Behind an autosampler's beam, an aluminium bracket 46 mm wide carries a flat ribbon and two round leads in a channel 33 mm wide, open to the rear and below, and this part closes it. From the bracket's lower rear corner, which is rounded to 10 mm, the rear face rises 27.7 mm to the underside of a carriage, and the bottom, with M3 threads in it 14.7 mm forward and 19.75 mm either side of the middle, runs 18.2 mm forward to the bracket's neck, which reaches 2.8 mm lower and goes on into the beam. It moves with the bracket at 250 mm/s, 2 mm behind a fixed wall, bears only the light push of the ribbon, and comes off for service; yearly need: 1,000.

The channel is open on two faces that meet in a round, so one bent sheet closes both. I take 304 stainless, 0.8 mm thick: it needs no paint, which the ribbon could rub off, and weighs about 12 g. It is laser cut and bent once over a round punch, which needs no press tool.

The inner bend is 10 mm, the same as the bracket's corner, so the sheet lies against the metal and gives the ribbon a smooth curve. The width is the bracket's 46 mm, which leaves 6.5 mm of bearing on each side of the channel.

The upright ends 0.2 mm below the carriage, and the bottom stops 0.2 mm short of the bracket's neck, so neither edge jams or reaches the fixed wall. Two 3.4 mm holes in the bottom take M3 screws. The upright needs none, since the ribbon hardly pushes.

The part in build123d (millimetres):

```python
"""Bracket cover. z = 0 is its underside, and y runs forward from the beam's rear face: the bracket's lower rear corner lies at y = -20.2, z = 0.8."""

import math
from build123d import *

M3 = 3
M4 = 4
M5 = 5
CLEAR = {M3: 3.4, M4: 4.5, M5: 5.5}
SHEET_T = 0.8
BRACKET_W, BRACKET_Y, BRACKET_LEG, BRACKET_Z, BRACKET_R = 46, -21, -2, 65, 10
COVER_SCREWS = [(-19.75, -5.5), (19.75, -5.5)]
COVER_GAP = 0.2
Y_DECK_Z = 93.5


def span(u0, u1, v0, v1, radius=0):
    """A rectangle between two pairs of edges."""
    w, h = abs(u1 - u0), abs(v1 - v0)
    with BuildSketch(mode=Mode.PRIVATE) as s:
        with Locations(((u0 + u1) / 2, (v0 + v1) / 2)):
            RectangleRounded(w, h, radius) if radius else Rectangle(w, h)
    return s.sketch


BRACKET_REAR = BRACKET_Y + SHEET_T
COVER_END, COVER_H = BRACKET_LEG - COVER_GAP, Y_DECK_Z - COVER_GAP - BRACKET_Z

with BuildPart() as p:
    with BuildSketch(Plane.YZ) as bent:
        add(span(BRACKET_Y, COVER_END, 0, COVER_H))
        add(span(BRACKET_REAR, COVER_END, SHEET_T, COVER_H), mode=Mode.SUBTRACT)
        fillet(bent.vertices().filter_by(lambda v: math.dist((v.X, v.Y), (BRACKET_REAR, SHEET_T)) < 0.01), BRACKET_R)
        fillet(bent.vertices().filter_by(lambda v: math.dist((v.X, v.Y), (BRACKET_Y, 0)) < 0.01), BRACKET_R + SHEET_T)
    extrude(amount=BRACKET_W / 2, both=True)
    with Locations(*COVER_SCREWS):
        Hole(CLEAR[M3] / 2)

result = p.part
```
